Design the link between a toothed belt pulley and the rotating ball screw nut that lifts a robot's tool shaft; it carries 1.5 N m at up to 3,300 rpm. Taking the nut's lower end face as datum, the nut is 38 mm across with four M4 threads, 8 mm deep, on a 31 mm circle at 45°, a 20 mm shaft slides through the middle, and the aluminium pulley, bored 45 H7 and 12.5 mm wide, must end 14 mm below the face. The nut's fixed bearing ring, 48 mm across, begins 2 mm above the face, another hub turns 15.5 mm below it, and 3,000 are wanted each year for dry indoor use.

The hub must run true on the nut and carry the pulley true to itself, so it is turned. It is made of 6061-T6 because the pulley is aluminium too: the press between them, 0.08 mm on the 45 mm bore, then keeps its grip when the drive warms up.

A shallow 38 mm socket, 1.5 mm deep, fits over the nut's end and centres the hub. The collar round it stops 0.5 mm below the fixed bearing ring, and its other side is the shoulder that the pulley is pressed against.

Only 1.5 mm is left to the hub that turns below, so the four M4 heads are sunk in counterbores 7.5 mm deep. That leaves 6.5 mm of aluminium under each head and about 3.3 mm of wall to the press seat. The 21 mm bore clears the shaft by 0.5 mm all round.

The model, in CadQuery:

```python
"""Lift hub, drawn upside down: z = 0 is the nut's lower end face, and +z points down from it."""

import cadquery as cq

LEAD_IN = 0.5
CLEAR = {3: 3.4, 4: 4.5, 5: 5.5, 8: 9, 10: 11}
NUT_D = 38
SCREW_NUT_Z = 301
SCREW_PULLEY_PCD = 31
GT_3_FACE, GT_3_FLANGE = 10.5, 1
LIFT_BELT_Z = 287  # under the lower flanges
HUB_BORE, HUB_SHOULDER, HUB_PRESS, NUT_PILOT = 21, 3, 0.08, 1.5
LIFT_BORE = 45
LIFT_SINK = (7.5, 7.5)


def pulley_h(face, flange):
    return face + 2 * flange


C = LEAD_IN
LIFT_HUB_T = SCREW_NUT_Z - LIFT_BELT_Z


def hub_section(pulley_bore, shoulder, top):
    """From the bore, over the pilot for the nut and a shoulder, along the pulley's press seat."""
    pilot, press, rim = NUT_D / 2, (pulley_bore + HUB_PRESS) / 2, pulley_bore / 2 + HUB_SHOULDER
    return [(HUB_BORE / 2, 0), (pilot, 0), (pilot, C - NUT_PILOT), (pilot + C, -NUT_PILOT), (rim, -NUT_PILOT), (rim, shoulder), (press, shoulder), (press, top - C), (press - C, top)]


def lift_hub_section():
    return hub_section(LIFT_BORE, LIFT_HUB_T - pulley_h(GT_3_FACE, GT_3_FLANGE), LIFT_HUB_T) + [(HUB_BORE / 2, LIFT_HUB_T)]


result = (
    cq.Workplane("XZ")
    .polyline(lift_hub_section())
    .close()
    .revolve(360, (0, 0), (0, 1))
    .faces(">Z")
    .workplane(origin=(0, 0, 0))
    .polarArray(SCREW_PULLEY_PCD / 2, 45, 360, 4)
    .cboreHole(CLEAR[4], *LIFT_SINK)
)
```
